- Seals a flat lid on a robot's wrist against grit and coolant mist.
- Datum: the lid's centre; x along the wrist, y across.
- Lid: aluminium, 128 × 68 mm and 3.04 mm thick, corners R8. The face under it is 130 × 68 mm.
- The opening under the lid spans x −52 to 18 and y −21 to 21, corners R8.
- Four M4 screws, at (−54, ±27) and (29, ±27), pass through.
- With the screws tight, lid and face are 1 mm apart.
- Some oil and grease from the drive beside it.
- It's renewed when the lid has been off, and must not creep into the opening.
- 150 a year, plus spares.

A 1 mm gap asks for a sheet that is a little thicker: 1.2 mm is squeezed by a sixth, enough to seal where the lid stays flat. NBR stands oil and coolant. The flat shape is cut from sheet, so spares need no mould.

With the brief's four screws the lid doesn't stay flat. The band's front end then lies 32 mm past the last screws, and at a sixth even soft NBR (4 MPa) presses with 3.7 N on each millimetre of band. If that push lasted, it would bend the lid up by about 0.3 mm there. It fades as the 0.2 mm of squeeze is lost, so the lid comes to rest 0.12 mm up or more (0.3 × 0.2 / 0.5). That leaves 0.08 mm of squeeze at most, less than a sheet lid may be out of flat, so mist can get in.

So the gasket is drawn for six screws, at x −54, 0 and 54, y ±27. The band's ends lie 7 mm past them, and neighbours stand 54 mm apart. Between two of them the push bends the lid's edge, a strip about 22 mm wide, by 0.11 mm (5 × 3.7 × 54⁴ / (384 × 70 000 × 51.5)). As it fades, the lid comes to rest 0.07 mm up (0.11 × 0.2 / 0.31), which leaves 0.13 mm of squeeze. Soft NBR is the mild case, but rubber that pushes twice as hard still leaves over 0.09 mm (0.2 − 0.22 × 0.2 / 0.42). A sheet that is bowed by 0.3 mm over its whole length takes only 0.05 mm of that between two screws.

The same six places are asked of the lid's designer, as Ø4.5 holes, and of the wrist's, as M4 threads 8 mm deep; behind the front pair these leave over 2 mm of wall to the wrist's bore. The pair at x 29 goes. This gasket doesn't fit a lid with the four, so none is made before lid and wrist are changed.

A band follows the lid's edge. It starts 0.5 mm inside, so that it doesn't show or catch, and is 5.5 mm wide. A full sheet with a hole would need far more screw force for the same squeeze.

The screws stand inside the band's line, so each has an eye of Ø10.5 round its Ø4.5 hole, joined to the band. The eye seals the screw and keeps the gasket in place while the lid goes on. It ends at y 21.75. At x −54 that is 4 mm short of the opening's rounded corner, and at x 0 it's 0.75 mm short of the straight edge, more than the 0.3 mm by which the squeeze spreads the eye.

The part in CadQuery (millimetres):

```python
"""Wrist gasket."""

import cadquery as cq

GASKET = 1.2
CLEARANCE = {3: 3.4, 4: 4.5, 5: 5.5, 6: 6.6, 8: 9, 10: 11, 12: 13.5}
LID_SIZE = (128, 68)
WRIST_LID_SCREWS = [(x, y) for x in (-54, 0, 54) for y in (-27, 27)]  # close enough to hold the lid flat against the gasket

width, thread = 6, 4

frame = (
    cq.Workplane("XY")
    .rect(LID_SIZE[0] - 2 * 0.5, LID_SIZE[1] - 2 * 0.5)
    .extrude(GASKET)
    .edges("|Z")
    .fillet(8 - 0.5)
)
window = cq.Workplane("XY").rect(LID_SIZE[0] - 2 * width, LID_SIZE[1] - 2 * width).extrude(GASKET)
eyes = cq.Workplane("XY").pushPoints(WRIST_LID_SCREWS).circle(CLEARANCE[thread] / 2 + 3).extrude(GASKET)
holes = cq.Workplane("XY").pushPoints(WRIST_LID_SCREWS).circle(CLEARANCE[thread] / 2).extrude(GASKET)

result = frame.cut(window).union(eyes).cut(holes)
```
